First limb of a small robot arm in space: a hollow skin from the base joint to the next joint. Frame: z along the base axis, outward, origin in the seam; mm.

At the origin a 12 mm hub carries a bonded metal insert, 15 outside, z 1.7 to 7.5. Under it the hub's flange and lug need 17.8. The hub ends level with the insert, and a notch, 2 wide and 1 deep, runs through both tops at +x; two screws enter at z 4.7 from +y and -x.

At (7, -50.5, 20), pointing along (0.14, -0.98, 0.16), the next joint begins. Its housing, 18 in diameter, is bonded in from 0.2 to 29.6 behind that point. A 10 mm motor with an 11 mm wide board goes on to 48.4. The housing's rear notch, 2 x 1.5, faces (0.71, 0, -0.71); the board lies on the opposite side, 5.5 to 6.3 from the axis. The neighbouring skins are 22 and 21.5 across.

A lead runs from hub to board. Torque: 2.5 N m. Two a year.

The two axes stand 81° apart, and the motor behind the second one nearly fills the limb. So the skin has to turn at once: 12 mm out from the seam, in one sharp mitre. No tube bends that tightly and no cutter reaches inside, but sintering in PA12 makes it in one piece. The powder leaves through the two seats.

The skin is 21 mm across at the base and 21.5 at the far end, with a 1.5 mm wall. In the plain tube 2.5 N m gives about 6 MPa; the cuts at the heel are for a load test to prove.

The run behind the second joint is 51 mm and the motor takes 48.4 of it, so I cut a 10.8 mm pocket into the heel for the motor's tail. The seats are 0.2 mm over insert and housing, for glue. A tooth in each meets its notch, so both go in one way only. Two 3.4 mm holes let a screwdriver reach the hub screws.

CAD program (CadQuery, mm):

```python
"""Root link."""

import math
import cadquery as cq

ARM_Z = 54.5  # middle of the panels, and the base axis
SMALL_CUP = (12.7, 0.2, 6.7)  # flexspline: pitch circle, wall, length
GEAR_ROOM = 0.5  # from the wave generator to the motor's wall
GAP = 0.4  # between the shells
BEARING = (10, 15, 3)  # ISO 15, 61700
HOUSING_D = 18
LIP = 1
BEARING_SPACING = 3  # a second outer spacer carries the angle board
ANGLE_BOARD = (14.8, 7.6, 0.8)
CHAMBER = 2.6  # room for the slack coil
MOTOR_WALL = 1.6
MOTOR_SEAT = 4.2
MOTOR_D, MOTOR_L = 10, (9.5, 10.5, 3)  # gearhead, stepper, encoder
FRONT_BEARING_Z = -GAP / 2 - LIP - BEARING[2]
REAR_BEARING_Z = FRONT_BEARING_Z - BEARING_SPACING - BEARING[2]
ANGLE_BOARD_Z = REAR_BEARING_Z - BEARING_SPACING  # its front
BOSS_Z = ANGLE_BOARD_Z - ANGLE_BOARD[2] - CHAMBER
WALL_Z = BOSS_Z - SMALL_CUP[2] - GEAR_ROOM
MOTOR_Z = WALL_Z - MOTOR_WALL
HOUSING_END = MOTOR_Z - MOTOR_SEAT
HUB_D = 12
HUB_TOP = 7.5
HUB_BORE = 8
INSERT_D = 15
HUB_KEY, HOUSING_KEY = (2, 1), (2, 1.5)  # notches for the links' teeth: width, depth
LUG_TOP = 1.7  # of the shaft's lug and flange
HUB_SCREW_Z = 4.7
HUB_ANGLES = (90, 180)
LEAD_IN = 0.3
SLIP = 0.02  # play of turned fits
SEAT_SHOULDER = (16.4, 1.4)  # in the links: bore, length
SEAT_END = HOUSING_END - SEAT_SHOULDER[1]
WALL = 1.5
SEAT_PLAY = 0.2  # two bond lines
TOOTH_PLAY = 0.3
ACCESS_D = 3.4  # over the hub screws
GROOVE_ROOF = 1.1  # skin over the hub's lug in the root link's heel
ROOF_GAP = (7, 1)  # in the root link's seat under the shoulder motor, which would leave a feather edge: width, offset


def way(azimuth, elevation):
    a, e = math.radians(azimuth), math.radians(elevation)
    return cq.Vector(math.cos(e) * math.cos(a), math.cos(e) * math.sin(a), math.sin(e))


ROOT = cq.Vector(0, -51.5, ARM_Z)
HEEL = cq.Vector(0, -63.5, 55)
SHOULDER = cq.Vector(-7, -71.5, 105)
AXES = [cq.Vector(0, -1, 0), (SHOULDER - HEEL).normalized()]
SEAMS = [ROOT, SHOULDER]
SEAM_D = [21, 21.5]
SEAT_SIDE = [way(0, 90), way(135, 0)]  # away from each joint board, but at the base toward it
MITRE = (HEEL, 21.5, way(-105, 48), AXES[1])


def joint_plane(k, side):
    """The cartridge's frame at axis k, with -y toward side."""
    return cq.Plane(SEAMS[k], AXES[k].cross(side), AXES[k])


HUB, SEAT = [cq.Location(joint_plane(k, SEAT_SIDE[k])) for k in range(2)]


def link_rows():
    """The sections of the link, from its hub to the next seam."""
    return [
        (ROOT + AXES[0] * (GAP / 2), SEAM_D[0], AXES[0], None),
        MITRE,
        (SHOULDER - AXES[1] * (GAP / 2), SEAM_D[1], AXES[1], None),
    ]


def sections(rows, wall):
    """Each row as an ellipse (centre and two half axes), clocked so that the runs between them don't twist."""
    out = []
    for centre, d, normal, run in rows:
        tube = cq.Plane(centre, None, run or normal)
        u, v = [
            (w - tube.zDir * (w.dot(normal) / tube.zDir.dot(normal))) * (d / 2 - wall)
            for w in (tube.xDir, tube.yDir)
        ]
        if out:
            along = (centre - out[-1][0]).normalized()
            p, q = [w - along * w.dot(along) for w in out[-1][1:]]
            turn = math.atan2(p.dot(v) - q.dot(u), p.dot(u) + q.dot(v))
            u, v = u * math.cos(turn) + v * math.sin(turn), v * math.cos(turn) - u * math.sin(turn)
        out.append((centre, u, v))
    return out


def mitred_tube(wall=0):
    """The solid that the link's skin encloses, in its hub's frame."""
    circle = cq.Wire.assembleEdges(
        [cq.Edge.makeCircle(1, angle1=a, angle2=a + 90) for a in (0, 90, 180, 270)]
    )
    wires = []
    for centre, u, v in sections(link_rows(), wall):
        columns = [w.toTuple() for w in (u, v, u.cross(v).normalized(), centre)]
        ellipse = circle.transformGeometry(cq.Matrix([list(row) for row in zip(*columns)]))
        wires.append(ellipse.moved(HUB.inverse))
    return cq.Workplane(obj=cq.Solid.makeLoft(wires, True))


def bore(d, low, high):
    return cq.Workplane("XY", origin=(0, 0, low)).circle(d / 2).extrude(high - low)


def turned(profile):
    """A solid of revolution about z, from diameters and heights."""
    return (
        cq.Workplane("XZ")
        .polyline([(d / 2, z) for d, z in profile])
        .close()
        .revolve(360, (0, 0, 0), (0, 1, 0))
    )


def hub_seat():
    """Room for the insert, the hub's lug and the lead."""
    mouth, seat = GAP / 2, INSERT_D + SEAT_PLAY
    groove_d, floor = HOUSING_D + 2 * GAP, LUG_TOP + GAP
    return turned([
        (0, mouth - 1),
        (groove_d, mouth - 1),
        (groove_d, floor),
        (seat + 2 * LEAD_IN, floor),
        (seat, floor + LEAD_IN),
        (seat, HUB_TOP),
        (HUB_BORE + 2, HUB_TOP),
        (HUB_BORE + 2, HUB_TOP + 1.6),
        (0, HUB_TOP + 1.6),
    ])


def housing_seat():
    mouth, seat = -GAP / 2, HOUSING_D + SEAT_PLAY
    profile = [
        (0, mouth + 1),
        (seat + 2 * LEAD_IN, mouth + 1),
        (seat + 2 * LEAD_IN, mouth),
        (seat, mouth - LEAD_IN),
        (seat, HOUSING_END),
        (SEAT_SHOULDER[0], HOUSING_END),
        (SEAT_SHOULDER[0], SEAT_END - 0.1),
        (0, SEAT_END - 0.1),
    ]
    board_way = (
        cq.Workplane("XY")
        .cylinder(HOUSING_END - SEAT_END + 0.1, seat / 2, angle=120, centered=(True, True, False))
        .rotate((0, 0, 0), (0, 0, 1), 30)
        .translate((0, 0, SEAT_END - 0.1))
    )  # the shoulder is left out where the board passes
    return turned(profile).union(board_way)


def make_link():
    far = HUB.inverse * SEAT
    far_plug = bore(SEAM_D[1] + 1, SEAT_END, 1).val().moved(far)
    room = mitred_tube(WALL).cut(bore(SEAM_D[0] + 3, -1, HUB_TOP + 1.2)).cut(far_plug)
    link = (
        mitred_tube()
        .union(bore(SEAM_D[0] - SLIP, GAP / 2, LUG_TOP + GAP + GROOVE_ROOF))
        .cut(room)
        .cut(hub_seat())
        .cut(housing_seat().val().moved(far))
    )

    # room for the shoulder motor's encoder
    motor_room = bore(MOTOR_D + 2 * GAP, MOTOR_Z - sum(MOTOR_L) - GAP, MOTOR_Z)
    link = link.cut(motor_room.val().moved(far))
    roof_gap = (
        cq.Workplane("XY", origin=(ROOF_GAP[1], -INSERT_D / 2, HUB_TOP))
        .rect(ROOF_GAP[0], INSERT_D)
        .extrude(WALL)
        .intersect(bore(INSERT_D + SEAT_PLAY, HUB_TOP, HUB_TOP + WALL))
    )
    link = link.cut(roof_gap)

    access = (
        cq.Workplane("YZ", origin=(HUB_D / 2, 0, HUB_SCREW_Z))
        .circle(ACCESS_D / 2)
        .extrude(HUB_D * 3 / 4)
    )
    for angle in HUB_ANGLES:
        link = link.cut(access.rotate((0, 0, 0), (0, 0, 1), angle))

    # tooth for the notches of insert and hub
    hub_tooth = (
        cq.Workplane("XY")
        .box(2.8, HUB_KEY[0] - TOOTH_PLAY, 2 * HUB_KEY[1] - TOOTH_PLAY)
        .translate((INSERT_D / 2 - 1, 0, HUB_TOP))
    )
    # tooth for the housing's notch
    housing_tooth = (
        cq.Workplane("XY")
        .box(HOUSING_KEY[0] - TOOTH_PLAY, 1.2, 2 * HOUSING_KEY[1] - TOOTH_PLAY)
        .translate((0, -HOUSING_D / 2 + 0.3, HOUSING_END))
    )
    return link.union(hub_tooth).union(cq.Workplane(obj=housing_tooth.val().moved(far)))


result = make_link()
```
